The front half of a tilting camera housing, under the nose of a toy quadcopter. Datum: the tilt axis, with x along it and z toward the lens. The housing splits at z = 0.

Inside sits a camera 6 × 6 mm and 3 mm deep, its back at z 1.5, with a 5.3 mm lens reaching z 5.7. The back half brings two pegs, 1.1 mm in diameter and 1.6 long, at x ±4.75, and is glued on.

The housing hangs between two fixed cheeks whose faces are at x ±7.15. Each cheek is split level with the axis: the housing goes up into the upper halves, and the belly shell then brings the lower ones. Each has a 4.15 mm bore, 2 mm long, and then a hollow that ends at x ±10.3. An O-ring 2.5 × 1 mm in each bore, at x ±8.45, is to hold the aim by friction.

A hand tilts the lens up to 45° down. The floor is 9.2 mm below the axis and must not be touched. We build 200,000 a year.

Splitting the housing on the tilt axis lets each half carry half of both trunnions, so the cheeks hold the joint shut and the halves draw straight from a two-plate mould. ABS glues well and is stiff at 1 mm walls.

The face is 13.4 × 8.8 mm at z 5.7. At 45° its lower edge drops about 7 mm below the axis, which leaves just over 2 mm to the floor. The waist is 13.9 mm wide, 0.2 mm clear of each cheek.

Each trunnion is 3.95 mm in diameter in the 4.15 mm bore, as far as a groove 1.2 mm wide cut to 2.5 mm for the O-ring. Beyond it a tapered 3.5 mm head lets the ring slip on. The ring stands 4.5 mm across, so the bore squeezes it.

Two bosses, 3.1 mm wide, do double duty: their holes take the back half's pegs, and a flat rib on each leaves the camera 0.1 mm on each side. Round flanks alone do not square it: between them the camera can turn about 8° either way round the lens before its corners meet the housing's walls, and the picture leans with it. So each rib is 0.8 mm thick and 5 mm high across the axis, with its face at x ±3.1, from the front wall to z 1.5, and the boss's flank stands 0.1 mm behind that face. With 0.1 mm of play at 2.5 mm from the middle, that holds the turn to just over 2°. The lens hole is 5.4 mm, in a shallow recessed bezel.

The model, in FreeCAD:

```python
"""Camera front."""

import math
import FreeCAD as App
import Part
from FreeCAD import Vector

WALL = 1
DRAFT = 0.8
PLAY = 0.1
SIDES = (1, -1)
CAMERA_FACE = (13.4, 8.8, 5.7)
CAMERA_WAIST = (13.9, 9.4)
CAMERA_ROUND, BEZEL, BEZEL_DEPTH = 1.7, (10.8, 6.9), 0.2
CAMERA_PIN_D = 3.95
CAMERA_PIN_X = 10.1
RING_BORE, RING_CORD, RING_X, RING_GROOVE = 2.5, 1, 8.45, 1.2  # an O-ring 2.5 x 1 on each trunnion keeps the tilt by friction
CAMERA_PEG_X, CAMERA_PEG_D, CAMERA_PEG_L = 4.75, 1.25, 1.6
LENS_D = 5.3
SENSOR_W, SENSOR_BACK = 6, 1.5
FLAT_T, FLAT_H = 0.8, 5  # a flat rib on each boss keeps the camera from turning round the lens


def tan(degrees):
    return math.tan(math.radians(degrees))


def rect(x0, x1, y0, y1, z):
    return Part.makePolygon([Vector(x0, y0, z), Vector(x1, y0, z), Vector(x1, y1, z), Vector(x0, y1, z), Vector(x0, y0, z)])


def peg(x, d, z0, z1, draft=DRAFT):
    """A round post of diameter d at z0, which narrows toward z1; or such a hole."""
    base = Vector(x, 0, min(z0, z1))
    height = abs(z1 - z0)
    if not draft:
        return Part.makeCylinder(d / 2, height, base)
    far = d - 2 * height * tan(draft)
    low, high = (d, far) if z1 > z0 else (far, d)
    return Part.makeCone(low / 2, high / 2, height, base)


def rounded(w, h, r, z):
    x, y = w / 2, h / 2
    k = r * (1 - math.sqrt(0.5))

    def p(px, py):
        return Vector(px, py, z)

    curves = [
        Part.LineSegment(p(r - x, -y), p(x - r, -y)),
        Part.Arc(p(x - r, -y), p(x - k, k - y), p(x, r - y)),
        Part.LineSegment(p(x, r - y), p(x, y - r)),
        Part.Arc(p(x, y - r), p(x - k, y - k), p(x - r, y)),
        Part.LineSegment(p(x - r, y), p(r - x, y)),
        Part.Arc(p(r - x, y), p(k - x, y - k), p(-x, y - r)),
        Part.LineSegment(p(-x, y - r), p(-x, r - y)),
        Part.Arc(p(-x, r - y), p(k - x, k - y), p(r - x, -y)),
    ]
    return Part.Wire([curve.toShape() for curve in curves])


def camera_half(size, inset=0):
    w, h, depth = size
    sections = [
        rounded(u - 2 * inset, v - 2 * inset, CAMERA_ROUND - inset, z)
        for z, (u, v) in ((0, CAMERA_WAIST), (depth - inset * 1.2, (w, h)))
    ]
    half = Part.makeLoft(sections, True, True)
    if not inset:
        half = half.makeFillet(0.5, [e for e in half.Edges if e.CenterOfMass.z > depth - 0.01])
    return half


def half_pins():
    """Each half of the housing carries half of each trunnion, so the cheeks hold it shut."""
    start = CAMERA_WAIST[0] / 2 - 0.6
    groove0, groove1 = RING_X - RING_GROOVE / 2, RING_X + RING_GROOVE / 2
    flange = RING_BORE / 2 + RING_CORD / 2
    points = [
        (start, 0),
        (start, CAMERA_PIN_D / 2),
        (groove0, CAMERA_PIN_D / 2),
        (groove0, RING_BORE / 2),
        (groove1, RING_BORE / 2),
        (groove1, flange),
        (CAMERA_PIN_X, flange - (CAMERA_PIN_X - groove1) * tan(15)),
        (CAMERA_PIN_X, 0),
        (start, 0),
    ]
    profile = Part.Face(Part.makePolygon([Vector(x, y, 0) for x, y in points]))
    pin = profile.revolve(Vector(0, 0, 0), Vector(1, 0, 0), 180)
    return [pin, pin.mirror(Vector(0, 0, 0), Vector(1, 0, 0))]


depth = CAMERA_FACE[2]
front = camera_half(CAMERA_FACE).multiFuse(half_pins()).removeSplitter()
front = front.cut(camera_half(CAMERA_FACE, WALL))

inset = BEZEL_DEPTH * tan(20)
bezel = Part.makeLoft([
    rounded(BEZEL[0] - 2 * inset, BEZEL[1] - 2 * inset, 1 - inset, depth - BEZEL_DEPTH),
    rounded(*BEZEL, 1, depth),
], True, True)
front = front.cut(bezel)
front = front.cut(peg(0, LENS_D + PLAY, 0, depth, 0))

posts = []
holes = []
for side in SIDES:
    middle = side * (SENSOR_W / 2 + PLAY + FLAT_T / 2)
    slope = (depth - 1 - SENSOR_BACK) * tan(DRAFT)
    t, h = FLAT_T / 2, FLAT_H / 2
    posts.append(Part.makeLoft([
        rect(middle - t + slope, middle + t - slope, -h + slope, h - slope, SENSOR_BACK),
        rect(middle - t, middle + t, -h, h, depth - 1),
    ], True, True))
    x = side * CAMERA_PEG_X
    posts.append(peg(x, 2 * (CAMERA_PEG_X - SENSOR_W / 2 - 2 * PLAY), depth - 1, 0))  # stands behind the flat, which alone meets the camera
    holes.append(peg(x, CAMERA_PEG_D, 0, CAMERA_PEG_L + 0.3, 0))
    holes.append(peg(x, CAMERA_PEG_D, CAMERA_PEG_L + 0.3, depth - 1.2))

front = front.multiFuse(posts).removeSplitter()
for hole in holes:
    front = front.cut(hole)

result = front.removeSplitter()
Part.show(result)
```
